The fixed foot of a six-axis arm that carries 165 kg. Datum: the floor and the vertical first axis, x forward; sizes in mm.

- Floor: eight M20 anchors on a 640 circle, 14° either side of each diagonal.
- Top, at height 226: a ring 457 across. Its 15 M16 screws stand every 22.5° on a 416 circle, none at 0°; two 12 dowels stand there at 0° and 191.25°.
- A gearbox 320 across hangs in grease down to height 188. An 80 tube passes through it to height 158, with an 80 x 100 x 10 lip seal.
- 14 cables run from the tube through a grommet for a 100 hole to a 256 x 208 plate at x = -414, centred 118 up.
- An earth wire of 4 mm² ends behind that plate, on an M5 screw in the iron.
- A battery board, 76 x 110 and 30 high, needs its own dry pocket on the left.
- Loads: 17 kN m tilting, 7.85 turning, 39 turning once in a crash.
- Dust and splashes. 300 a year.

The moments must reach a wide anchor circle from a narrower ring, with grease, cables and a battery room inside. That is a hollow shape, and 300 a year pays for a pattern, so I cast it in ductile iron, foot up, round two cores: one for drum, sump and cable box, and a small one for the battery pocket, which 12 mm of iron parts from the box.

A drum with walls of about 22 mm stands on a foot 712 across and 22 thick. Tilting pulls the worst anchor with about 2 x 17,000 / (8 x 0.32) = 13 kN. Three hollow ribs, at the front and both sides, carry this from the drum to the foot; the cable box takes the rear.

The band under the ring is 42 mm thick, so the M16 threads, 28 deep, end in solid iron. Inside it a sump 332 across starts at height 176, 12 mm under the gearbox. The lip seal sits in its floor, and a drain leads out at the rear. A 10 mm bulkhead with the grommet's hole shuts the box off from the drum. Foot, top, the plate's seat and the rim of the battery pocket, which takes a lid with a gasket, are milled.

The model, in CadQuery:

```python
"""Base."""

import math
import cadquery as cq

PITCH = {3: 0.5, 4: 0.7, 5: 0.8, 6: 1, 8: 1.25, 10: 1.5, 12: 1.75, 16: 2}  # ISO 261 coarse
SPOT_FACE = 2  # how deep a screw head's seat is cut into cast skin
LEAD_IN = 0.8
DRAFT = 1.5
TIGHT = 0.02


def polar(r, angle):
    return r * math.cos(math.radians(angle)), r * math.sin(math.radians(angle))


def circle_of(r, count, start=0.0):
    return tuple(polar(r, start + 360 * k / count) for k in range(count))


def groups_of(count, start, *rows):
    """Equal groups of holes round a centre; each row is a radius and the angles within one group."""
    return tuple(polar(r, start + 360 * k / count + a) for k in range(count) for r, angles in rows for a in angles)


def corners(x, y):
    return (x, y), (-x, y), (-x, -y), (x, -y)


def closed(points):
    return [(0, points[0][1]), *points, (0, points[-1][1])]


def turn(points):
    """Revolves a half section of (radius, height) about Z."""
    return cq.Workplane("XZ").polyline(points).close().revolve(360, (0, 0, 0), (0, 1, 0))


def turned_at(plane, places, section):
    """Like round bodies, square to a plane."""
    solid = turn(section).val()
    return cq.Workplane(plane).pushPoints(places).eachpoint(lambda place: solid.moved(place), True)


def holes(plane, points, d, depth, pitch=0):
    """Like holes in one face. A tapped hole has its thread to depth, and is drilled three pitches deeper."""
    drill = d - pitch
    drilled = depth + 3 * pitch
    core = [(drill / 2, -depth), (drill / 2, -drilled)] if pitch else []
    return turned_at(plane, points, [(0, 0), (d / 2, 0), (d / 2, -depth), *core, (0, -drilled - 0.3 * drill)])


def bolt_holes(plane, points, m, length, grip):
    """Tapped holes for socket screws. The plane is the joint face and looks toward the heads."""
    return holes(plane, points, m, math.ceil(length - grip + 1.5 * PITCH[m]), PITCH[m])


def dowel_holes(plane, points, d, pressed):
    """Flat-bottomed, reamed holes that hardened pins are pressed into; the drill goes 1 past the reamer."""
    reamed = d - TIGHT
    drill = round(reamed - 0.2 + 0.01, 1)
    section = [(reamed / 2, 0), (reamed / 2, -pressed), (drill / 2, -pressed), (drill / 2, -pressed - 1)]
    return turned_at(plane, points, closed(section))


def seat(plane, d, depth):
    """A round, flat-bottomed recess with a lead-in."""
    return turned_at(plane, [(0, 0)], closed([(d / 2 + LEAD_IN, 0), (d / 2, -LEAD_IN), (d / 2, -depth)]))


def rounded(width, height, r):
    return cq.Sketch().rect(width, height).vertices().fillet(r)


FOOT_R, FOOT_T, BASE_H = 356, 22, 226
DRUM = ((274, FOOT_T), (270, 192), (230, BASE_H))
RIB_OUTLINE = ((351, FOOT_T), (322, 160), (304, 194), (270, 214), (232, BASE_H - 1))
RIB_WIDTHS, BASE_BLEND = {0: 146, 90: 124, 270: 124}, 4
BASE_ROOM = ((252, 0), (249, 166), (229, 184), (186, 184), (172, 160), (46, 160))
RIB_ROOF_Z = 176  # the top of the hollow in each rib
SUMP_R, SUMP_Z, BASE_SEAL = 166, 176, (80, 100, 10)  # the grease room under the gearbox, shut round the cable tube
DRAIN, DRAIN_RIB_W = cq.Plane((*polar(270.5, 146), SUMP_Z + 5), (0, 0, 1), (*polar(1, 146), 0)), 28
DRAIN_DEPTH = 106
BOX_X, BOX_W, BOX_H, BOX_STEP, BOX_WALL = -414, 272, 236, ((-338, 236), (-308, 150), (-230, 150)), 16
BOX_WINDOW, BOX_WINDOW_Z = (216, 170, 14), 118
BULKHEAD, BULKHEAD_T, BULKHEAD_HOLE = cq.Plane((-276, 30, 75), (0, -1, 0), (-1, 0, 0)), 10, 100  # shuts the box off from the drum
POST_D, POST_H = 22, 14
TERMINAL_T = 1.7
LOCK_WASHER = (5.3, 10, 0.6)  # under the earth screw's head: bore, outside, thickness
EARTH_FACE = cq.Plane((-288, 98, 118), (0, 0, -1), (-1, 0, 0))
NOTCH_Z = 258
RING_FACE = cq.Plane((0, 0, BASE_H), (1, 0, 0), (0, 0, 1))
PLATE, PLATE_CORNER_R, PLATE_T, GASKET_T = (256, 208), 8, 4.76, 2  # connector plate
PLATE_FACE = cq.Plane((BOX_X, 0, BOX_WINDOW_Z), (0, -1, 0), (-1, 0, 0))
PLATE_POINTS = [(59.5 * i, 47.5 * k) for i in range(-2, 3) for k in range(-2, 3) if 2 in (abs(i), abs(k))]  # all round, on a milled seat
HATCH_WINDOW = (84, 136, 6)
POCKET_DEPTH = 32
HATCH_FACE = cq.Plane((-355, 164, 107), (-1, 0, 0), (0, 1, 0))
HATCH_POINTS = [*corners(48.5, 74.5), (48.5, 0), (-48.5, 0)]
HATCH_PAD = ((-413, 0), (-296, 0), (-300, 188), (-410, 188))  # x, z
POCKET_FLOOR = cq.Workplane(HATCH_FACE).workplane(offset=-POCKET_DEPTH).plane
BOARD_AT = (0, -10)
BOARD_HOLES = corners(33, 50)


def base_rib(width):
    """A rib on the -x side."""
    (x0, z0), (x1, z1) = RIB_OUTLINE[:2]
    sides = cq.Workplane("XY", origin=(-FOOT_R + 70, 0, FOOT_T - 1)).rect(240, width).extrude(BASE_H, taper=DRAFT)
    return (
        cq.Workplane("XZ")
        .moveTo(x0, z0)
        .lineTo(x1, z1)
        .spline(RIB_OUTLINE[2:], tangents=[(x1 - x0, z1 - z0), (-1, 0.3)], includeCurrent=True)
        .lineTo(200, BASE_H - 1)
        .lineTo(200, FOOT_T)
        .close()
        .revolve(360, (0, 0, 0), (0, 1, 0))
        .intersect(sides)
        .edges()
        .filter(lambda e: e.BoundingBox().zlen > 40 and e.positionAt(0.5).x < -240)
        .fillet(7)
    )


def is_rib_root(edge):
    middle = edge.positionAt(0.5)
    return (
        edge.geomType() != "LINE"
        and edge.BoundingBox().zlen > 20
        and middle.z > FOOT_T + 10
        and math.hypot(middle.x, middle.y) < DRUM[0][0] + 1
    )


def base_outside():
    base = (
        turn(closed([(FOOT_R, 0), (FOOT_R - 0.6, FOOT_T), *DRUM]))
        .edges("%CIRCLE")
        .filter(lambda e: abs(e.Center().z - FOOT_T) < 0.1)
        .fillet(BASE_BLEND)
    )
    for angle, width in RIB_WIDTHS.items():
        base = base.union(base_rib(width).rotate((0, 0, 0), (0, 0, 1), angle + 180))
    base = base.edges().filter(is_rib_root).fillet(BASE_BLEND)  # ribs into drum and foot

    step = [*BOX_STEP, (-200, BOX_STEP[2][1]), (-200, BOX_H + 1), (BOX_STEP[0][0], BOX_H + 1)]
    box = (
        cq.Workplane("XY", origin=(BOX_X + 100, 0, 0))
        .placeSketch(rounded(200, BOX_W + 8, 6))
        .extrude(BOX_H, taper=1)
        .union(cq.Workplane(PLATE_FACE).placeSketch(rounded(*PLATE, PLATE_CORNER_R)).extrude(-BOX_WALL))
        .cut(cq.Workplane("XZ").polyline(step).close().extrude(BOX_W, both=True))
    )
    hatch_y = HATCH_FACE.origin.y
    hatch_pad = (
        cq.Workplane("XZ", origin=(0, hatch_y, 0))
        .polyline(HATCH_PAD)
        .close()
        .extrude(hatch_y - BOX_W / 2 + BOX_WALL)
    )
    return base.union(box).union(hatch_pad)


def base_room():
    room = turn(closed([*BASE_ROOM, (BASE_ROOM[-1][0], SUMP_Z), (SUMP_R, SUMP_Z), (SUMP_R, BASE_H)]))
    room = room.cut(cq.Workplane(DRAIN).rect(DRAIN_RIB_W, DRAIN_RIB_W).extrude(-(DRAIN_DEPTH - 4)))
    pocket = [(200, 0), (RIB_OUTLINE[0][0] - 30, 0), (RIB_OUTLINE[1][0] - 22, 150), (280, RIB_ROOF_Z), (200, RIB_ROOF_Z)]
    for angle, width in RIB_WIDTHS.items():
        hollow = cq.Workplane("XZ").polyline(pocket).close().extrude(width / 2 - 22, both=True)
        room = room.union(hollow.rotate((0, 0, 0), (0, 0, 1), angle))

    low, high = BOX_WALL, BOX_H - BOX_WALL
    inside = [(BOX_X + 20, low), (-200, low), (-200, 134), (-320, 134), (-350, high), (BOX_X + 20, high)]
    bulkhead = (
        cq.Workplane(BULKHEAD)
        .rect(BOX_W + 80, BOX_H)
        .circle(BULKHEAD_HOLE / 2)
        .extrude(-BULKHEAD_T)
    )
    # a round post under the screw of the earth terminal
    post = turned_at(EARTH_FACE, [(0, 0)], closed([(POST_D / 2 + 0.04 * POST_H, -POST_H), (POST_D / 2, 0)]))
    return (
        room.union(cq.Workplane("XZ").polyline(inside).close().extrude(BOX_W / 2 - BOX_WALL, both=True))
        .union(cq.Workplane(PLATE_FACE).placeSketch(rounded(*BOX_WINDOW)).extrude(-24))
        .cut(bulkhead)
        .cut(post)
        .union(cq.Workplane(HATCH_FACE).placeSketch(rounded(*HATCH_WINDOW)).extrude(-POCKET_DEPTH))
    )


BASE_DRILLINGS = (
    seat(cq.Plane((0, 0, SUMP_Z), (1, 0, 0), (0, 0, 1)), *BASE_SEAL[1:]),
    bolt_holes(RING_FACE, circle_of(208, 16)[1:], 16, 55, NOTCH_Z - BASE_H - SPOT_FACE),
    dowel_holes(RING_FACE, (polar(208, 0), polar(208, 191.25)), 12, 16),
    holes(cq.Plane((0, 0, FOOT_T), (1, 0, 0), (0, 0, 1)), groups_of(4, 45, (320, (-14, 14))), 22, FOOT_T + 1),  # for M20
    bolt_holes(PLATE_FACE, PLATE_POINTS, 6, 16, GASKET_T + PLATE_T),
    bolt_holes(EARTH_FACE, [(0, 0)], 5, 10, TERMINAL_T + LOCK_WASHER[2]),
    holes(DRAIN, [(0, 0)], 9, DRAIN_DEPTH),
    holes(DRAIN, [(0, 0)], 10, 12, 1),  # M10 x 1, for a DIN 906 plug
    bolt_holes(HATCH_FACE, HATCH_POINTS, 4, 16, GASKET_T + PLATE_T),
    holes(POCKET_FLOOR, [(BOARD_AT[0] + u, BOARD_AT[1] + v) for u, v in BOARD_HOLES], 3, 6, PITCH[3]),
    holes(POCKET_FLOOR, [(8, 57)], 12, 14),
)

base = base_outside().cut(base_room())
for drilling in BASE_DRILLINGS:
    base = base.cut(drilling)

result = base
```
